Design the post on which a pocket compass needle turns. It is fixed in a wooden floor, in a hole 1.4 mm across and 2.7 mm deep, and must also centre a card 0.5 mm thick, with a hole 2.9 mm across, that lies on that floor. The needle and its brass cap weigh 0.19 g. They hang with the seat of the cap's socket 4.0 mm above the floor; the socket is a 60 degree cone, 1.7 mm deep, which ends in a round seat of 0.1 mm radius. The needle must turn freely, settle within about half a degree, and tilt by 5 degrees without touching the post. The dial is carried in a pocket, so the needle will rattle on the post. Yearly need: 300.

Low friction wants a tiny contact, and rattling wants a hard one. The post is therefore O1 tool steel, turned from rod in one chucking, hardened to about 60 HRC, and its point stoned and polished.

The point has a 0.05 mm radius, half that of the seat, so it touches only at the bottom. Its cone is 30° against the socket's 60°, which leaves 15° on each side for the needle to tilt. The stem is 1 mm thick and its tip stands 4.0 mm above the floor.

A collar, 2.8 mm across and 0.8 mm high, does three jobs. It sets the height by seating on the wood, it centres the card, and it gives a hollow punch something to press on without touching the point. The shank is 1.5 mm across for 0.1 mm of interference, with a small lead, and at 2.5 mm long it stops short of the hole's bottom.

The model, in FreeCAD:

```python
"""Pivot."""

import FreeCAD as App
import Part
from FreeCAD import Vector
from math import cos, radians, sin, tan

FLOOR_Z = 4.5
PIVOT_D, PIVOT_ANGLE, PIVOT_TIP_R = 1, 30, 0.05
COLLAR_D, COLLAR_H = 2.8, 0.8  # a hollow punch presses on it until it seats on the floor
SHANK_D, SHANK_L, SHANK_LEAD = 1.5, 2.5, 0.15
NEEDLE_T = 0.3
NEEDLE_Z = 7
SOCKET_H = 1.2
CAP_Z = NEEDLE_Z + NEEDLE_T
PIVOT_H = CAP_Z + SOCKET_H - FLOOR_Z


def polar(r, angle):
    return r * cos(radians(angle)), r * sin(radians(angle))


def round_tip(top, r, angle):
    """Where a cone about z runs into its rounded tip, and the height of its sharp apex."""
    x, z = polar(r, angle / 2)
    return (x, top - r + z), top - r + r / sin(radians(angle / 2))


def pivot_point():
    """Radius and height of the two ends of the point's cone."""
    tip, apex = round_tip(PIVOT_H, PIVOT_TIP_R, PIVOT_ANGLE)
    return (PIVOT_D / 2, apex - PIVOT_D / 2 / tan(radians(PIVOT_ANGLE / 2))), tip


shank = [(0, -SHANK_L), (SHANK_D / 2 - SHANK_LEAD, -SHANK_L), (SHANK_D / 2, 2 * SHANK_LEAD - SHANK_L), (SHANK_D / 2, 0)]
collar = [(COLLAR_D / 2, 0), (COLLAR_D / 2, COLLAR_H), (PIVOT_D / 2, COLLAR_H)]
points = [Vector(x, 0, z) for x, z in [(0, PIVOT_H), *shank, *collar, *pivot_point()]]
mid_x, mid_z = polar(PIVOT_TIP_R, (PIVOT_ANGLE / 2 + 90) / 2)
tip_arc = Part.Arc(points[-1], Vector(mid_x, 0, PIVOT_H - PIVOT_TIP_R + mid_z), points[0])
profile = Part.Wire([*Part.makePolygon(points).Edges, tip_arc.toShape()])
pivot = Part.Face(profile).revolve(Vector(0, 0, 0), Vector(0, 0, 1), 360)

result = pivot
Part.show(result)
```
